A welding head is enclosed by an upright rectangular tube. This part closes its top and anchors the supply conduit, whose end sleeve must be able to swivel.

- Datum: the tube's top edge and its outside corner where the two screwed walls meet. Seen from above with the short one at the right, the long one is at the far side.
- Tube: 160 x 110 mm outside, 2.5 mm wall; its size strays by 0.5 mm.
- Screw holes for M4, 8 mm below the edge: two in one short wall, 15 and 95 mm from the corner; three in the adjoining long wall, at 20, 82 and 144 mm.
- Sleeve: spigot 45.8 mm across and 22 long, with a groove 42 mm across and 6.4 mm wide, centred 12 mm below its shoulder. Its axis is 47 mm from the short wall's outside and 30 mm from the long wall's. The shoulder sits 45 mm above the edge.
- The conduit snatches with up to 50 N, 192 mm above the shoulder.
- Fibre, hoses and leads pass down through it.
- Spatter and dust. 200 a year.

The snatch acts 245 mm above the screws, 50 x 0.245 = 12 N m, so the cap needs real depth and threads. It is milled from 6061-T6 and anodised black.

A 4 mm plate covers the tube. Below it a spigot reaches 13 mm into the tube. It lies against the two screwed walls and stays 1 mm off the others, so a tube 0.5 out of size still fits. A 0.8 mm chamfer leads it in. With two M4 screws 80 mm apart, the 12 N m load each with about 150 N.

Above the plate a box of 80 x 59 mm rises to the sleeve's shoulder. Its 46 mm bore runs the full 58 mm down, so the lines drop straight through. The bore's lower rim is rounded by 1 mm, because leads and hoses bend away below it, and a sharp edge would chafe them as the conduit swivels. Two M6 set screws from adjoining sides stand in the sleeve's groove. They hold it against pull and let it turn.

Where no bore is needed, a 73 x 84 mm pocket from below leaves only the 4 mm plate and saves weight at the end of the arm.

The model, in FreeCAD:

```python
"""Shroud cap. The tube's top edge is at z = 558; the outsides of its screwed walls are at x = 72 (short) and y = 55 (long)."""

import FreeCAD as App
import Part
from FreeCAD import Vector

X, Y, Z = Vector(1, 0, 0), Vector(0, 1, 0), Vector(0, 0, 1)
PITCH = {3: 0.5, 4: 0.7, 5: 0.8, 6: 1, 8: 1.25, 10: 1.5, 12: 1.75, 16: 2, 18.5: 0.5, 20: 1, 24: 1}  # over M16 they are fine threads
LEAD = 0.8  # lead-in chamfer of seats


def tapped(spots, way, m, depth):
    return [("tap", Vector(*p), way, m, depth) for p in spots]


def seat(at, way, d, depth):
    return ("seat", Vector(*at), way, d, depth)


def oblong(u0, u1, v0, v1, radius, z0, z1):
    """A block between two heights, with its upright edges rounded."""
    box = Part.makeBox(u1 - u0, v1 - v0, z1 - z0, Vector(u0, v0, z0))
    upright = [e for e in box.Edges if abs(e.CenterOfMass.z - (z0 + z1) / 2) < 0.01]
    return box.makeFillet(radius, upright)


def tap_drill(m):
    return round(m - PITCH[m] + 0.01, 1)


def cutters(holes):
    """What the holes take away; threads are plain, at the major diameter."""
    solids = []
    for kind, at, way, d, depth in holes:
        if kind == "tap":
            solids.append(Part.makeCylinder(d / 2, depth, at, way))
            solids.append(Part.makeCylinder(tap_drill(d) / 2, 2.5 * PITCH[d], at + way * depth, way))
        if kind == "seat":
            solids.append(Part.makeCone(d / 2 + LEAD, d / 2, LEAD, at, way))
            solids.append(Part.makeCylinder(d / 2, depth - LEAD, at + way * LEAD, way))
    return solids


FIBRE_AT = (25, 25)
SHROUD_X, SHROUD_HALF, SHROUD_WALL, SHROUD_TOP = (-88, 72), 55, 2.5, 558
SHROUD_PLAY, SHROUD_SIDE = 1, SHROUD_HALF - SHROUD_WALL
CAP_T, CAP_SPIGOT, CAP_BOX, CAP_TOP, SLEEVE_SPIGOT = 4, 13, (-15, 65, -5, SHROUD_HALF - 1, 2), 603, 46
CAP_RECESS, CAP_SCREWS_DOWN = (-79, -6, -46, 38, 10), 8
CAP_THREADS = (tapped([(SHROUD_X[1] - SHROUD_WALL, y, SHROUD_TOP - CAP_SCREWS_DOWN) for y in (-40, 40)], -X, 4, 9)
               + tapped([(x, SHROUD_SIDE, SHROUD_TOP - CAP_SCREWS_DOWN) for x in (-72, -10, 52)], -Y, 4, 9))
CAP_SEAT = seat((*FIBRE_AT, CAP_TOP), -Z, SLEEVE_SPIGOT, CAP_TOP - SHROUD_TOP + CAP_SPIGOT)
RIM_ROUND = 1  # of the bore's lower rim, over which leads and hoses bend
SLEEVE_GROOVE_Z = -12
CAP_SET = (tapped([(CAP_BOX[1], FIBRE_AT[1], CAP_TOP + SLEEVE_GROOVE_Z)], -X, 6, 19)
           + tapped([(FIBRE_AT[0], CAP_BOX[3], CAP_TOP + SLEEVE_GROOVE_Z)], -Y, 6, 8))


def shroud_inside(play, radius):
    inset = SHROUD_WALL + play
    return (SHROUD_X[0] + inset, SHROUD_X[1] - SHROUD_WALL, inset - SHROUD_HALF, SHROUD_SIDE, radius)


bottom = SHROUD_TOP - CAP_SPIGOT
plate = oblong(*SHROUD_X, -SHROUD_HALF, SHROUD_HALF, 3, SHROUD_TOP, SHROUD_TOP + CAP_T)
box = oblong(*CAP_BOX, SHROUD_TOP, CAP_TOP)
spigot = oblong(*shroud_inside(SHROUD_PLAY, 3), bottom, SHROUD_TOP)
spigot = spigot.makeChamfer(LEAD, [e for e in spigot.Edges if abs(e.CenterOfMass.z - bottom) < 0.01])

cap = plate.fuse([box, spigot]).removeSplitter()
cap = cap.cut(oblong(*CAP_RECESS, bottom, SHROUD_TOP)).removeSplitter()
cap = cap.cut(cutters([CAP_SEAT] + CAP_THREADS + CAP_SET)).removeSplitter()
rim = [e for e in cap.Edges
       if isinstance(e.Curve, Part.Circle)
       and abs(2 * e.Curve.Radius - SLEEVE_SPIGOT) < 0.01
       and abs(e.CenterOfMass.z - bottom) < 0.01]
cap = cap.makeFillet(RIM_ROUND, rim)

result = cap
Part.show(result)
```
